This part centres an adjustable ball joint in a car's control arm. The joint's housing turns in it during alignment and is then clamped through it. Heights are from its underside, on the post's axis.

- Arm: steel, 9 to 12 mm thick, hole 44.5 mm, flat 80 mm across underneath. Its underside may lie at most 9 mm up.
- Housing below: a flat 46.6 mm disc, centred 11 mm off the axis, bears on the underside at any angle.
- Post: shank 19.8 mm up to 7.5 mm, with a 0.6 mm root fillet, then a 19.05 mm thread.
- Above: a washer lies on the arm. Its 34 mm hub reaches 5.5 mm below the arm's upper face.
- Loads: 52 kN clamping; 6.7 kN sideways, applied 18 mm below the underside.
- Road salt and spray.
- 20,000 a year.

The plate has to locate the post, carry the clamp force into the arm and stay clear of the washer.

- **Boss:** 44.3 mm for the 44.5 mm hole, and 8.5 mm high, so a 9 mm arm is still clamped. The hole's lower edge must be broken to clear the boss's 0.5 mm root fillet.
- **Recess:** 34.5 mm wide and 6 mm deep. The hub stays 1 mm off its floor with the thinnest arm.
- **Bore:** 20 mm, for the 19.8 mm shank. Its 0.8 mm lead clears the post's root fillet.
- **Flange:** the housing's disc sweeps 2 x (11 + 23.3) = 68.6 mm, so the flange is 72.5 mm.
- **Thickness:** on its near side the disc reaches only 12.3 mm from the axis, while the arm starts at 22.25 mm. The plate bridges those 10 mm, so it is 42CrMo4, quenched and tempered, with a 7.5 mm flange.

It is forged near to shape, turned on both sides and zinc plated. Bore and boss are cut in one chucking to keep them concentric.

The part in FreeCAD (millimetres):

```python
"""Flanged plate."""

import FreeCAD as App
import Part
from FreeCAD import Vector

FLANGE_D, FLANGE_T, EDGE = 72.5, 7.5, 0.5
BOSS_D, BOSS_H = 44.3, 8.5  # for the bore of a control arm 9 to 12 thick
PLATE_BORE, BORE_LEAD = 20, 0.8
SINK_D, SINK_H = 34.5, 6  # room for the hub in the plate's boss

TOP = FLANGE_T + BOSS_H
FLOOR = TOP - SINK_H


def circle_edge(shape, diameter, z):
    """The circular edge of the given diameter at height z."""
    for edge in shape.Edges:
        curve = edge.Curve
        if (isinstance(curve, Part.Circle)
                and abs(curve.Radius - diameter / 2) < 1e-4
                and abs(curve.Center.z - z) < 1e-4):
            return edge
    raise ValueError("no circular edge of diameter %g at z = %g" % (diameter, z))


plate = Part.makeCylinder(FLANGE_D / 2, FLANGE_T)
plate = plate.fuse(Part.makeCylinder(BOSS_D / 2, BOSS_H, Vector(0, 0, FLANGE_T)))
plate = plate.cut(Part.makeCylinder(PLATE_BORE / 2, TOP))
plate = plate.cut(Part.makeCylinder(SINK_D / 2, SINK_H, Vector(0, 0, FLOOR)))

# the rims of the boss, the flange and the sink's floor
plate = plate.makeChamfer(EDGE, [
    circle_edge(plate, BOSS_D, TOP),
    circle_edge(plate, SINK_D, TOP),
    circle_edge(plate, FLANGE_D, 0),
    circle_edge(plate, FLANGE_D, FLANGE_T),
    circle_edge(plate, PLATE_BORE, FLOOR),
])
plate = plate.makeChamfer(BORE_LEAD, [circle_edge(plate, PLATE_BORE, 0)])

# the inside corners at the foot of the boss and of the sink
plate = plate.makeFillet(EDGE, [
    circle_edge(plate, BOSS_D, FLANGE_T),
    circle_edge(plate, SINK_D, FLOOR),
])

result = plate
Part.show(result)
```
